Link a gearbox shaft to a wheel hub. Let z = 0 be the end of the shaft, with z pointing outward to the wheel.

The plastic shaft is 5.25 mm round at its end, with two flats 3.55 mm apart. Round and flats widen inward by 0.5 degrees a side, to 5.4 and 3.7 mm at z = -8.6. A metal plate crosses it at z = -8.5, with an 8 mm hole. The hub has a hexagonal socket: 6.8 mm across flats at its far end, z = 18.2, and widening by 0.5 degrees a side to its mouth at z = 6.6. A 2.2 mm screw along the axis pulls the hub toward the shaft.

The joint passes 0.078 N m in both directions and carries 9 N across, at z = 14.2. It must have no rattle, yet a school technician must be able to pull it apart. 8,000 a year.

Rattle is the main risk in a drive that reverses all day, so both ends are tapered push fits that the screw draws tight. Nylon, PA6, is tough enough to be stretched a little at each fitting, and the 0.5 degree tapers also release the part from its mould.

The socket is 0.05 mm tighter than the shaft and grips it over 7.5 mm, which leaves 1 mm to the metal plate, or 0.7 mm if the screw draws the coupling fully in. Round it the body is 9 mm across, with at least 1.8 mm of wall behind the chamfered mouth. The wheel's load gives 9 x 14.2 = 128 N mm at the shaft's end, only about 2 MPa in that section.

The hexagon is 0.03 mm over the hub's size and fills all but the last 0.3 mm of its depth. The shoulder stops at z = 6.3, 0.3 mm short of the hub's mouth. If it touched first, the screw would clamp the shoulder and leave the taper loose. The sockets' floors have the same gap: the shaft's socket runs on to z = 0.3, and the hexagon ends at z = 17.9. Without it the floors would meet just as the tapers reach the grips above, and would take the rest of the screw's pull off them. The tapers touch well before that: by 0.05 / (2 x tan 0.5°) = 2.9 mm at the shaft and 0.03 / (2 x tan 0.5°) = 1.7 mm at the hexagon. The gaps let the screw draw each taper 0.3 mm further, but on so slight a slope this adds only 0.3 x 2 x tan 0.5° = 0.005 mm of grip. The grip therefore rests on the moulded sizes: if a pair comes out looser by more than 0.055 or 0.035 mm, the gaps close before the screw has taken up the play. The first mouldings must be measured, and the tool corrected if a fit is loose. A 2.4 mm hole lets the screw pass freely.

The model, in build123d:

```python
"""Coupling. z = 0 lies on the end of the shaft."""

import math
from build123d import *

DRAFT = 1  # of moulded walls, degrees
TAPPER_CLEAR = 2.4
LEAD_IN = 0.35
SHEET = 1.5
WAIST = 100
WHEEL_WIDTH = 30.6
WHEEL_FACE_Y = 88
HUB_FACE = WHEEL_WIDTH / 2
INNER_FLOOR_Z = 7.6
HEXAGON = 6.8
HEXAGON_END_Z = 4
COUPLING_D, COUPLING_SOCKET, FIT_DRAFT = 9, 7.5, 0.5  # shaft, coupling and hub have one taper, so that they bear all along
SHAFT_GRIP, HEXAGON_GRIP = 0.05, 0.03  # the coupling is a push fit at both ends
SEAT_GAP = 0.3  # at the shoulder and both sockets' floors, so that the screw pulls on the tapers
CASE_HALF = 9.4
SHAFT_D = 5.4
SHAFT_FLATS = 3.7
SHAFT_OUT = 10
BEARING_Z = CASE_HALF + 1.3
FLATS_Z = BEARING_Z + 0.1
SEAM_Y = WAIST / 2 - SHEET - CASE_HALF
WHEEL_Z = WHEEL_FACE_Y - HUB_FACE - SEAM_Y  # the wheel's middle, from the gearbox's seam at z = -19.4


def turned(*outline):
    """A solid of revolution about z from (radius, z) corners."""
    with BuildPart() as solid:
        with BuildSketch(Plane.XZ):
            with BuildLine():
                Polyline(*outline, close=True)
            make_face()
        revolve(axis=Axis.Z)
    return solid.part


def drafted(d, root, end, draft=DRAFT):
    """A round boss or core pin along z that is d across at its end, and grows toward its root."""
    return turned((0, root), (d / 2 + abs(end - root) * math.tan(math.radians(draft)), root), (d / 2, end), (0, end))


def shaft_section(play=0.0):
    """The shaft where its flats begin, at z = -8.6: 5.4 with two flats 3.7 apart."""
    with BuildSketch() as section:
        Circle((SHAFT_D + play) / 2)
        Rectangle(SHAFT_FLATS + play, 2 * SHAFT_D, mode=Mode.INTERSECT)
    return section.sketch


shoulder, end = WHEEL_Z - INNER_FLOOR_Z - CASE_HALF - SHAFT_OUT - SEAT_GAP, WHEEL_Z + HEXAGON_END_Z - CASE_HALF - SHAFT_OUT - SEAT_GAP
slope = 2 * math.tan(math.radians(FIT_DRAFT))
with BuildPart() as coupling:
    add(turned((0, -COUPLING_SOCKET), (COUPLING_D / 2, -COUPLING_SOCKET), (COUPLING_D / 2 + 0.07, 0), (COUPLING_D / 2 - 0.25, 1.6),
               (COUPLING_D / 2 - 0.35, shoulder), (0, shoulder)))
    with BuildSketch(Plane.XY.offset(shoulder)):
        RegularPolygon((HEXAGON + HEXAGON_GRIP + slope * (end + SEAT_GAP - shoulder)) / 2, 6, major_radius=False)
    extrude(amount=end - shoulder, taper=FIT_DRAFT)
    chamfer(coupling.faces().sort_by(Axis.Z)[-1].edges(), 0.4)
    extrude(Pos(0, 0, SEAT_GAP) * shaft_section(-SHAFT_GRIP - slope * (CASE_HALF + SHAFT_OUT + SEAT_GAP - FLATS_Z)), amount=-COUPLING_SOCKET - SEAT_GAP,
            taper=-FIT_DRAFT, mode=Mode.SUBTRACT)
    chamfer(coupling.faces().sort_by(Axis.Z)[0].inner_wires()[0].edges(), LEAD_IN)
    add(drafted(TAPPER_CLEAR, end, 0, 0.5), mode=Mode.SUBTRACT)

result = coupling.part
```
